Design the floor of a robot car's panning head, which joins an upright face plate to a servo. Measured from the pan axis, the servo's two-arm horn lies flat underneath, with 1.2 mm pilot holes 10.5 mm to each side for 1.7 mm tapping screws. The horn's own M2 centre screw, with a 4 mm head, is driven from above after those two.

The face is 46.5 mm wide and 2.5 mm thick, its middle plane 14.75 mm ahead of the axis. It stands on two tabs, each 8.5 mm wide and centred 8 mm from the middle, which are glued. A poke of 8 N may hit the face 15.8 mm above this part. The head swings 90° each way, with 40 mm of free radius. Yearly need: 3,000, for indoor use.

The part is a flat plate of laser-cut 2.5 mm MDF, as wide as the face at 46.5 mm and tapering to 30 mm at the back. Its farthest corner swings at just under 30 mm, well inside the free radius.

The two slots are 8.65 x 2.65 mm, only 0.15 mm over the tabs, so that their walls and not the glue take a knock. In front of them 2.4 mm of sheet remains. The poke puts about 8 x 17 = 136 N mm on the section through the slots. That section keeps 29.2 mm of width, or 30 mm³, so it sees 4.5 MPa.

A 5 mm hole on the axis lets the centre screw's head through, so the head can be taken off the servo without undoing the horn. The horn's screws pass through 2 mm holes.

The part in CadQuery (millimetres):

```python
"""Head base. The origin lies on the pan axis."""

import cadquery as cq

SHEET = 2.5  # all MDF parts
HORN_SCREW_X = 10.5
PAN_Y = -49
FACE_Y = -65
FACE_W = 46.5
FACE_TAB_X = 8
FACE_TAB_W = 8.5
FACE_TAB_PLAY = 0.15  # so close that the slots' walls, and not the glued edge, bear a knock
BASE_FRONT, BASE_SHOULDER, BASE_BACK, BASE_BACK_W = -67.5, -56, -41, 30


def both_sides(points):
    return [(side * x, y) for x, y in points for side in (-1, 1)]


half = [(FACE_W / 2, BASE_FRONT - PAN_Y), (FACE_W / 2, BASE_SHOULDER - PAN_Y), (BASE_BACK_W / 2, BASE_BACK - PAN_Y)]
base = (
    cq.Workplane("XY")
    .polyline(half + [(-x, y) for x, y in reversed(half)])
    .close()
    .extrude(SHEET)
    .edges("|Z")
    .edges("not <Y")
    .fillet(4)
    .edges("|Z")
    .edges("<Y")
    .fillet(1)
)
base = (
    base.faces(">Z")
    .workplane(origin=(0, 0, 0))
    .pushPoints(both_sides([(FACE_TAB_X, FACE_Y + SHEET / 2 - PAN_Y)]))
    .rect(FACE_TAB_W + FACE_TAB_PLAY, SHEET + FACE_TAB_PLAY)
    .cutThruAll()
    .pushPoints([(0, 0)])
    .hole(2 * 2.5)  # reaches the horn's centre screw
    .rarray(2 * HORN_SCREW_X, 1, 2, 1)
    .hole(2 * 1)
)

result = base
```
